Six hundred of these a year go into belt drives, one on each side of a pulley, where each must keep an 8 mm space between the pulley's end face and a bearing and stop the belt from running off. The pulley is 40.4 mm in diameter and its belt's back stands at 43.4 mm; the 20 mm shaft, with a 6 mm wide key already fitted that reaches 12.5 mm from the axis, is pushed through collar and pulley last. The bearing's inner ring is 27 mm across and its outer ring, which stands still, is 42 mm outside; the housing around the belt leaves a room 49 mm high.

Two jobs meet in one small ring: spacing and guiding. It is turned from free-cutting steel bar, broached and blackened.

- The rim against the pulley is 47 mm across and 2 mm thick. It stands 1.8 mm above the belt's back and clears the housing by 1 mm above and below.
- Behind it the hub drops to 33 mm. It ends 1 mm short of the bearing, so that it can't rub on the seal or the outer ring.
- The last millimetre is a 27 mm nose, which touches only the inner ring.
- A 6 mm keyway runs the full 8 mm, to 12.8 mm from the axis. It carries no torque; it lets the keyed shaft pass. It leaves 0.35 mm of wall at its corners in the nose, which is enough for a spacer pressed endwise.
- Both ends of the bore have 0.5 mm chamfers to lead the shaft in.

The part in build123d (millimetres):

```python
"""Pulley collar. Spaces the pulley from a bearing; its rim guides the belt."""

from build123d import *

ON = (Align.CENTER, Align.CENTER, Align.MIN)
LEAD_IN = 0.5
COLLAR_L, COLLAR_D, COLLAR_NOSE, COLLAR_HUB, COLLAR_RIM, COLLAR_RIM_T = 8, 27, 1, 33, 47, 2
SHAFT_D = 20
KEY_W = 6
KEYWAY_TO = 12.8


def barrel(d, z0, z1, mode=Mode.ADD):
    with Locations((0, 0, min(z0, z1))):
        Cylinder(d / 2, abs(z1 - z0), align=ON, mode=mode)


def bore(d, z0, z1):
    barrel(d, z0, z1, Mode.SUBTRACT)


def block(x0, x1, y0, y1, z0, z1, mode=Mode.ADD):
    with Locations(((x0 + x1) / 2, (y0 + y1) / 2, (z0 + z1) / 2)):
        Box(abs(x1 - x0), abs(y1 - y0), abs(z1 - z0), mode=mode)


def rims(part, d, *heights):
    """The round edges of that diameter, at those heights along Z if any are given."""
    edges = [e for e in part.edges().filter_by(GeomType.CIRCLE) if abs(2 * e.radius - d) < 0.002]
    return [e for e in edges if not heights or any(abs(e.arc_center.Z - z) < 0.002 for z in heights)]


def keyed_bore(part, z0, z1):
    bore(SHAFT_D, z0, z1)  # H7
    chamfer(rims(part, SHAFT_D), LEAD_IN)
    block(0, KEYWAY_TO, -KEY_W / 2, KEY_W / 2, z0, z1, Mode.SUBTRACT)


with BuildPart() as part:
    barrel(COLLAR_RIM, 0, COLLAR_RIM_T)
    barrel(COLLAR_HUB, 0, COLLAR_L - COLLAR_NOSE)
    barrel(COLLAR_D, 0, COLLAR_L)
    keyed_bore(part, 0, COLLAR_L)

result = part.part
```
